To set a robot's base axis to zero, a fitter pushes a 6 mm gauge pin through two holes, one on the turret and one on the base. Design the turret's side of this pair.

- Mounting: a vertical pad on the turret's rim, facing outward, with two M5 threads side by side, 16 mm apart. Take the middle between them, on the pad's face, as the datum.
- The base's hole is 6 mm, vertical, and lies 57 mm out from the pad's face. The bracket that holds it has its top face 54 mm below the datum.
- The part passes over that bracket on every turn at up to 170°/s and must not touch it.
- The pin must enter at one angle only.
- No load but the fitter's hand; dusty hall.
- 300 a year.

The hole has to hang below the pad and stand out from it, which one strip with one right-angle bend does. It is laser-cut from 4 mm S235, 32 mm wide, and bent.

The first leg lies on the pad and runs down. The second runs outward with its underside 52 mm below the screws, so it clears the base's bracket by 2 mm. That gap is small enough for the pin to bridge without tilting much. The leg goes 8 mm past the hole's centre.

Bending scatters by more than a zero mark can bear. The 6 mm hole is therefore reamed after the bend, 57 mm from the back of the first leg. The two 5.5 mm screw holes are cut flat with the outline. Their play on the M5 screws lets the tab twist by 0.5 mm in 16 mm, which swings the pin's hole about 1.6 mm sideways, 52 mm further down. So the axis is first brought to its measured zero, and the screws are tightened with the pin through both holes. The same is done whenever the tab has been off. The strip is tumbled, so that its edges don't cut hands, and powder-coated with the reamed hole plugged, because a coat of even 0.06 mm on its wall would keep the pin out.

The part in FreeCAD (millimetres):

```python
"""Zero tab. The origin lies on the pad's face, 10 mm above the datum between the screws; x runs down, z out from the pad."""

import math
import FreeCAD as App
import Part
from FreeCAD import Vector

PIN = 6  # mastering: each axis has a reamed hole on both its links, and the gauge's pin enters both at one angle only
t, width, legs = 4, 32, (54, 57)
holes = [(10, -8, 5.5), (10, 8, 5.5)]
pins = [(49, 0)]

# The strip's side, bent up by 90 degrees
inner, outer = t, 2 * t
centre = Vector(legs[0], -width / 2, outer)
x = legs[0] + outer
top = outer + legs[1]


def on_side(x, z):
    return Vector(x, -width / 2, z)


def bend(r, start, end):
    """A quarter turn about the bend's centre."""
    middle = centre + Vector(r * math.sin(math.pi / 4), 0, -r * math.cos(math.pi / 4))
    return Part.Arc(start, middle, end).toShape()


side = Part.Wire([
    Part.makeLine(on_side(0, 0), on_side(legs[0], 0)),
    bend(outer, on_side(legs[0], 0), on_side(x, outer)),
    Part.makeLine(on_side(x, outer), on_side(x, top)),
    Part.makeLine(on_side(x, top), on_side(x - t, top)),
    Part.makeLine(on_side(x - t, top), on_side(x - t, outer)),
    bend(inner, on_side(x - t, outer), on_side(legs[0], t)),
    Part.makeLine(on_side(legs[0], t), on_side(0, t)),
    Part.makeLine(on_side(0, t), on_side(0, 0)),
])
strip = Part.Face(side).extrude(Vector(0, width, 0))

tools = [Part.makeCylinder(d / 2, t + 2, Vector(u, v, -1)) for u, v, d in holes]
# Drilled after bending.
tools += [Part.makeCylinder(PIN / 2, t + 2, Vector(x - t - 1, v, outer + u), Vector(1, 0, 0)) for u, v in pins]

result = strip.cut(tools)
Part.show(result)
```
